The forearm of a manipulator ends in two rectangular steel tubes, which would fill with water and dirt if left open. This part closes one of them.

- The tube is 100 mm high, 50 mm wide and 3 mm thick. Its end is cut at 35°, so the opening is 122 × 50 mm.
- A pivot lies just inside. Its grease nipple points along the tube, 17 mm below the tube's centre line, and its tip comes almost to the opening.
- A grease gun with a slim coupler, 12 mm across, must reach the nipple with this part in place.
- The hand swings past close by, so it should stand out no more than 5 mm.
- It carries no load and is never removed.

Two are used.

With no load and no need to come off, a flat plate welded on is enough. It is cut by laser from 3 mm S235, which matches the tube's wall for welding and stays within the 5 mm.

The plate is 118 × 46 mm, 2 mm smaller than the opening's outline all round. That step leaves a ledge for the weld.

The nipple is 17 mm below the centre line. On the sloping face that becomes 17 / cos 35° = 20.8 mm, and the hole is placed there. It is 20 mm across. Because the plate is tilted, the gun sees a lower window: 20 × cos 35° − 3 × sin 35° = 14.7 mm. The plate's thickness cuts only into its lower side, so below the nipple's axis 10 × cos 35° − 3 × sin 35° = 6.5 mm is left. That is enough for a 12 mm coupler, with 0.5 mm to spare. A plate set by hand can be out by more, so a 12 mm bar is held through the hole, in line with the nipple, while the plate is tacked. Some water can enter by this hole, which is the price of greasing the pivot without taking the hand off. With this hole alone, water would stand up to 47 / cos 35° − 30.8 = 27 mm deep below it when the forearm dips. So an 8 mm drain hole lies on the plate's long centre line, 50 mm below its middle. Its lower edge is 54 mm down, which leaves 47 / cos 35° − 54 = 3 mm of water, and 59 − 54 = 5 mm of plate between the drain and the weld.

The part in CadQuery (millimetres):

```python
"""Forearm cap. The grease gun reaches the wrist's nipple through its large hole; the small one drains the tube.

The origin lies on the tube's centre line, in the face that is welded to the tube; X points up the slope, Z outward.
"""

import math
import cadquery as cq

FENDER_CAP_T = 3
FOREARM_MITRE = 35
FOREARM_CAP = (118, 46)
GUN_HOLE = 20
FOREARM_CAP_DRAIN = (8, -50)  # diameter, and its place up the slope
WRIST = (630, -17)

result = (
    cq.Workplane("XY")
    .rect(*FOREARM_CAP)
    .extrude(FENDER_CAP_T)
    .edges("|Z")
    .fillet(3)
    .moveTo(WRIST[1] / math.cos(math.radians(FOREARM_MITRE)), 0)
    .circle(GUN_HOLE / 2)
    .moveTo(FOREARM_CAP_DRAIN[1], 0)
    .circle(FOREARM_CAP_DRAIN[0] / 2)
    .cutThruAll()
)
```
